A robot's hollow forearm has three round openings of Ø62 through which fitters draw its cables, and each needs a lid against flour and cardboard dust. The lid lies on a machined face of Ø102 with four M5 threads on an 82 mm circle, carries no load but knocks, and comes off now and then for service; 600 a year.

Nothing here needs more than a flat disc, so I cut it by laser from 3 mm mild steel, tumble off the burr and paint it. At 600 a year a stamping tool would save little on such a simple outline.

At Ø100 the disc stays 1 mm inside the edge of its seat, which hides small errors of the casting. The four Ø5.5 holes leave over 7 mm of land between screw and opening, and about 6 mm outside, so the face is covered all round. Three millimetres keeps the disc flat between screws that stand 58 mm apart. There is no gasket: steel lies on a machined face, which stops dust but isn't meant for hosing down.

The part in OpenSCAD (millimetres):

```openscad
// Port cover.

$fn = 192;

CLEAR = 5.5;  // M5
COVER_THICK = 3;
PORT_D = 100;
PORT_CIRCLE = 82;

module ring(circle, count, first = 0) {
    for (k = [0 : count - 1])
        rotate(first + 360 * k / count)
            translate([circle / 2, 0])
                children();
}

linear_extrude(COVER_THICK)
    difference() {
        circle(d = PORT_D);
        ring(PORT_CIRCLE, 4)
            circle(d = CLEAR);
    }
```
